The dust bin slides forward into the robot and needs a catch that clicks by itself and lets go under one finger. Datum: robot's centre on the floor, y rearward.

The catch lives in a well in the bin's tail: front wall at y 127.5, half-width 21 there and 0.21 mm more per mm rearward, rear radius 147.7. The well runs from z 24 to z 52.2 and narrows downward by 0.6° a side. Its floor is 2 mm thick, with a 5.3 mm hole at y 138.5. A compression spring, 8 mm across, stands there and pushes up with about 5 N at 16 mm length.

The robot's roof over it, z 70 to 72, has a slot at x ±7.6, y 127.2 to 132.8. Seals push the bin rearward with 10 N. The finger comes from behind, through an opening 33 mm wide above z 38. Build rate is 60,000 a year.

A block that slides straight up and down needs no pivot, and the well guides it. Moulded ABS gives block, finger recess and tongue in one piece.

The block tapers as the well does, so its play stays at 0.2 mm from top to bottom and it doesn't jam when pressed off centre. It is hollow below for the spring. Its skirt ends at z 27, so it stops after 3 mm.

The tongue reaches z 71.8, 1.8 mm into the roof's slot, and 3 mm of travel frees it with 1.2 mm to spare. Its top slopes at 27°, so the roof presses it down as the bin slides in. It consists of three 1.5 mm ribs, as a solid 14 mm block would sink. The seals' 10 N, 2.7 mm above the block, over 17.3 mm³ gives 1.6 MPa.

A 5 mm stem passes through the floor's hole. A flanged screw from below keeps the block in.

CAD program (build123d, mm):

```python
"""Latch."""

import math
from build123d import *

WALL, THIN_WALL = 2.0, 1.6
BLEND, THIN_BLEND = WALL / 2, THIN_WALL / 2  # inside corners
THIN_CORNER_R = 1.2
SEAT_CHAMFER = 0.6  # on a piece that sits in a blended corner
DRAFT = 0.6
LEAN = math.tan(math.radians(DRAFT))
SHUT_OFF = 3.5  # lean of the edges along which a mould's halves shut on each other
SMALL_PILOT = 1.75
SMALL_BOSS = 5.0
ROOF_Z = 70.0
BIN_R = 149.7
BIN_RIM_Z = 52.2
LATCH_HALF, LATCH_Y, LATCH_SLOPE, LATCH_STEM_Y = 21.0, 127.5, 0.21, 138.5
SHELF_Z, LATCH_Z, LATCH_TRAVEL, TONGUE = 24.0, 41.0, 3.0, (14.0, 4.8, 71.8)
LATCH_TOP_Z = 68.2
LATCH_PLAY = 0.2
KEEPER_Y = 132.8
ARC = "arc"
CUT, KEEP = Mode.SUBTRACT, Mode.INTERSECT
OUTSIDE, INSIDE = 1, -1


def outline(*corners):
    """A closed outline. (x, y, r) rounds a corner; (x, y, ARC) lies on an arc between its neighbours."""
    with BuildSketch() as sketch:
        with BuildLine():
            for a, b, c in zip(corners, corners[1:] + corners[:1], corners[2:] + corners[:2]):
                if ARC in b:
                    ThreePointArc(a[:2], b[:2], c[:2])
                elif ARC not in a:
                    Line(a[:2], b[:2])
        make_face()
        for x, y, r in (c for c in corners if len(c) == 3 and ARC not in c and c[2]):
            fillet(sketch.vertices().sort_by_distance((x, y, 0))[0], r)
    return sketch.sketch


def mirrored(points):
    """The same points left of the middle, in reverse order."""
    return [(-p[0], *p[1:]) for p in reversed(points)]


def rect(x0, x1, y0, y1, r=0):
    return outline((x0, y0, r), (x1, y0, r), (x1, y1, r), (x0, y1, r))


def disc(d, *places):
    with BuildSketch() as sketch:
        with Locations(*(places or [(0, 0)])):
            Circle(d / 2)
    return sketch.sketch


def rounded(sketch, r):
    """The sketch with its outer corners rounded."""
    with BuildSketch() as soft:
        add(sketch)
        offset(amount=-r, kind=Kind.INTERSECTION)
        offset(amount=r)
    return soft.sketch


def drafted(sketch, z0, z1, taper=DRAFT, on=Plane.XY):
    """The sketch at z0 drawn out to z1, its sides leaning in by taper degrees."""
    neutral = Plane((0, 0, z0), z_dir=(0, 0, z1 - z0))
    solids = []
    for face in sketch.faces():
        solid = Solid.extrude(face.moved(Pos(0, 0, z0)), (0, 0, z1 - z0))
        if taper:
            solid = solid.draft([f for f in solid.faces() if f.bounding_box().size.Z > 0.01], neutral, taper)
        solids.append(solid.moved(on.location))
    return solids


def pad(sketch, z0, z1, taper=DRAFT, on=Plane.XY, mode=Mode.ADD):
    add(drafted(sketch, z0, z1, taper, on), mode=mode)


def pocket(sketch, z0, z1, taper=DRAFT, on=Plane.XY):
    pad(sketch, z0, z1, taper, on, CUT)


def sharp_edges(shape, way):
    """Its inside or its outside corners."""
    sides = {}
    for face in shape.faces():
        for edge in face.edges():
            sides.setdefault(edge, []).append((face, edge))
    meetings = (found for found in sides.values() if len(found) == 2)
    return [edge for (a, edge), (b, _) in meetings if way * a.normal_at(edge @ 0.5).cross(b.normal_at(edge @ 0.5)).dot(edge % 0.5) > 0.6]


def blend(part, radius, where, way=INSIDE):
    """Rounds the corners whose middles lie where: a piece's inside ones, or the outside ones of a room that is cut from it."""
    fillet([edge for edge in sharp_edges(part.part, way) if where(edge @ 0.5)], radius)


def level(*heights):
    return lambda point: any(abs(point.Z - z) < 0.01 for z in heights)


def across(profile, x0, x1, mode=Mode.ADD):
    """A side profile (y, z), drawn out along x."""
    pad(profile, x0, x1, 0, Plane.YZ, mode)


def spread(sketch, places):
    return Sketch([f for place in places for f in sketch.moved(place).faces()])


def latch_plan(grow, r):
    edge = [(LATCH_HALF + grow, LATCH_Y - grow, max(1.5 + grow, 1.4)), (LATCH_HALF + grow + (160 - LATCH_Y + grow) * LATCH_SLOPE, 160)]
    return outline(*edge, *mirrored(edge)) & disc(2 * r)


def tongue_ribs():
    w, t, _ = TONGUE
    rear = KEEPER_Y - 0.02 + (ROOF_Z - LATCH_TOP_Z) * LEAN
    return spread(rect(-0.75, 0.75, KEEPER_Y - t, rear), [Pos(k * (w / 2 - 0.7), 0) for k in (-1, 0, 1)])


def latch_recess():
    flank = [(LATCH_HALF - THIN_WALL + (y - LATCH_Y) * LATCH_SLOPE, y) for y in (120, 156)]
    with BuildPart() as part:
        pad(rect(-40, 40, LATCH_Y + 1.8, 160) - tongue_ribs(), LATCH_TOP_Z, LATCH_Z + 1)
        pad(outline(*flank, *mirrored(flank)), LATCH_TOP_Z, LATCH_Z, SHUT_OFF, mode=KEEP)
        blend(part, BLEND, lambda p: LATCH_Z + 2 < p.Z < LATCH_TOP_Z - 1, OUTSIDE)
        blend(part, THIN_BLEND, level(LATCH_Z + 1), OUTSIDE)
    return part.part


(w, t, top), skirt, stem = TONGUE, SHELF_Z + LATCH_TRAVEL, (0, LATCH_STEM_Y)
grow, front, rear = (LATCH_TOP_Z - BIN_RIM_Z) * LEAN - LATCH_PLAY, KEEPER_Y - t, KEEPER_Y - 0.02
with BuildPart() as part:  # it tapers as its well does, so that its play is the same from top to bottom
    pad(rounded(latch_plan(grow, BIN_R - WALL + grow), THIN_CORNER_R), LATCH_TOP_Z, skirt)
    chamfer(part.faces().sort_by(Axis.Z)[0].edges(), SEAT_CHAMFER)
    pocket(rounded(latch_plan(-2.2, BIN_R - WALL - 2.2), THIN_CORNER_R), skirt, LATCH_Z - 1)
    add(latch_recess(), mode=CUT)  # the finger presses in here
    with BuildPart():  # the tongue: three ribs with a lead-in of 27 degrees, which bear on the rear edge of the roof's slot
        pad(tongue_ribs(), LATCH_TOP_Z, top)
        across(outline((front, ROOF_Z - 0.35), (rear - 0.6, top), (rear - 0.3, top), (rear + 0.26, top - 1), (rear + 0.26, top + 1), (front, top + 1)), -w, w, CUT)
    pad(disc(SMALL_BOSS, stem), LATCH_Z, SHELF_Z - WALL)
    blend(part, THIN_BLEND, level(LATCH_Z - 1))
    pocket(disc(SMALL_PILOT + 0.1, stem), SHELF_Z - WALL, LATCH_Z - 4)

result = part.part
```
